One panel of a folding table leaf turns through 180 degrees on a steel rod. Two blocks under the panel hold the rod.

- Datum: underside of the panel, at the block's middle; heights run down. The rod runs along x.
- The panel is 25 mm thick MDF.
- The rod is 10 mm across, its axis 12 mm down. It is bonded in the blocks and turns with the panel.
- A spacer 18 mm across bears on the block's outer face, at x = 15.
- With the panel turned over, the table top slides shut 24 mm from the panel's underside, so the block must stay inside that.
- The leaf weighs about 100 N, carried by two blocks. Hands add to it when the leaf is swung.
- Volume: 4,000 a year.

A height of 22 mm settles most of this part. It leaves 2 mm under the closing top, and 5 mm of wood outside the rod hole.

Beech is strong enough for such a thin wall. The grain runs along the 90 mm length, across the rod, so the screws near the ends do not pull out short grain.

The hole is 10.1 mm, which leaves a film of glue 0.05 mm thick. Over the 30 mm width, that gives some 940 mm² of bond in each block.

Two 4 x 40 mm screws stand 22 mm to each side of the rod, well clear of its hole. With heads sunk in the lower face they reach 18.5 mm into the panel, short of its eating surface.

The block is sawn from strip and drilled in a jig. Its long edges are eased by 1.5 mm.

The part in CadQuery (millimetres):

```python
"""Pivot block."""

import cadquery as cq

TOP_T = 25
FIT = 0.1
SCREW_HOLE = {4: (4.5, 9), 5: (5.5, 11)}  # clearance, countersink
EASE = 1.5
RUNNER_H = 76
PAD_T = 2
PIVOT_Z = TOP_T - (RUNNER_H - PAD_T) / 2  # the folded leaf lies level on the support's felt
ROD_D = 10
PIVOT_BLOCK_W = 30
PIVOT_BLOCK_L = 90
PIVOT_BLOCK_H = 22
PIVOT_SCREW_Y = 22
SIDES = (-1, 1)

PIVOT_SCREWS = [(0, s * PIVOT_SCREW_Y) for s in SIDES]

clear, sink = SCREW_HOLE[4]

block = (
    cq.Workplane("XY", origin=(0, 0, -PIVOT_BLOCK_H))
    .box(PIVOT_BLOCK_W, PIVOT_BLOCK_L, PIVOT_BLOCK_H, centered=(True, True, False))
    .edges("|Y")
    .fillet(EASE)
    .faces(">X")
    .workplane(origin=(0, 0, PIVOT_Z))
    .hole(ROD_D + FIT)
    .faces("<Z")
    .workplane(origin=(0, 0, -PIVOT_BLOCK_H))
    .pushPoints(PIVOT_SCREWS)
    .cskHole(clear, sink, 90)
)

result = block
```
